- Job: closes one end of a palletizing station's base and carries the operator mast.
- Datum: middle of the base's end, y across, z up from the floor.
- Two rails end here, each 50 mm wide and 90 mm high, centred at y = ±130, z = 66. The plate joins them.
- A 40 × 30 mm cross bar is welded to the outer face, z = 25 to 55. It stands on the base's two levelling feet at this end, so the plate passes the base's weight to it.
- The mast, 80 mm wide, stands on that bar against the outer face. Four M8 screws hold it, at y = ±22, z = 68 and 99, put in from inside the base.
- Cables pass at y = 0, z = 84 (24 mm bush) and y = 75, z = 84 (10 mm bush).
- Load: a person pushes the mast's top, at 1,138 mm, with 150 N along the base.
- Indoors. 300 a year.

The push decides the thickness. About the plate's middle it makes 150 × 1.07 = 161 N m, which twists the plate between mast and rails, half to each side. In a 90 × 10 mm section that is 3 × 80,500 / (90 × 10²) = 27 MPa, and that twist moves the mast's top 2 to 3 mm even without the cross bar's help. Twist falls with the cube of thickness, so a 5 mm plate would sway eight times as far.

I cut it by laser from S235, which welds straight to the rails. At 310 × 90 mm it covers both rail ends to their outer edges, with 4 mm corners. The mast's screws get 9 mm clearance holes, since their threads are on the mast's side. The two cable holes are cut in the same pass. The outline and the large cable hole have their edges broken by 0.3 mm, so that paint holds on them.

The part in FreeCAD (millimetres):

```python
"""End plate."""

import math
import FreeCAD as App
import Part
from FreeCAD import Vector

EDGE_BREAK = 0.3  # on the cut edges of pieces that are too long to tumble
SMALL_HOLE = 23  # holes under this size lie under a screw, bush or switch, and keep their edge
CLEAR = {2.5: 2.9, 3: 3.4, 4: 4.5, 5: 5.5, 6: 6.6, 8: 9, 10: 11, 12: 13.5}
RAIL_W, RAIL_H, RAIL_Y, RAIL_Z = 50, 90, 130, 66
RAIL_OUTER = RAIL_Y + RAIL_W / 2
END_PLATE_T, END_PLATE_HOLE, END_PLATE_HOLE_Z, END_PLATE_SCANNER_Y = 10, 24, 84, 75
SENSOR_HOLE = 10
MAST_SCREW, MAST_SCREW_Y, MAST_SCREW_Z = 8, 22, (68, 99)


def drill(part, places, diameter, depth):
    return part.cut([Part.makeCylinder(diameter / 2, depth, place, Vector(0, 0, -1)) for place in places])


def cut_edges(part):
    """The square outside edges along the cuts of a sheet piece."""
    found = []
    for edge in part.Edges:
        across_sheet = edge.BoundBox.ZLength > 0.01
        small_hole = len(edge.Vertexes) == 1 and edge.Length < math.pi * SMALL_HOLE
        if not across_sheet and not small_hole:
            found.append(edge)
    return found


def end_plate_screws():
    return [Vector(y, z - RAIL_Z, END_PLATE_T) for y in (-MAST_SCREW_Y, MAST_SCREW_Y) for z in MAST_SCREW_Z]


def end_plate():
    """Closes the rails and carries the mast; its x runs across the base, its y up from the rails' mid-height (66 above the floor), and its z outward from the rails' ends."""
    t = END_PLATE_T
    hole_y = END_PLATE_HOLE_Z - RAIL_Z
    plate = Part.makeBox(2 * RAIL_OUTER, RAIL_H, t, Vector(-RAIL_OUTER, -RAIL_H / 2, 0))
    plate = plate.makeFillet(4, [e for e in plate.Edges if e.BoundBox.ZLength > t / 2])
    plate = drill(plate, end_plate_screws(), CLEAR[MAST_SCREW], t)
    plate = drill(plate, [Vector(0, hole_y, t)], END_PLATE_HOLE, t)
    plate = drill(plate, [Vector(END_PLATE_SCANNER_Y, hole_y, t)], SENSOR_HOLE, t)
    return plate


blank = end_plate()
result = blank.makeChamfer(EDGE_BREAK, cut_edges(blank))
Part.show(result)
```
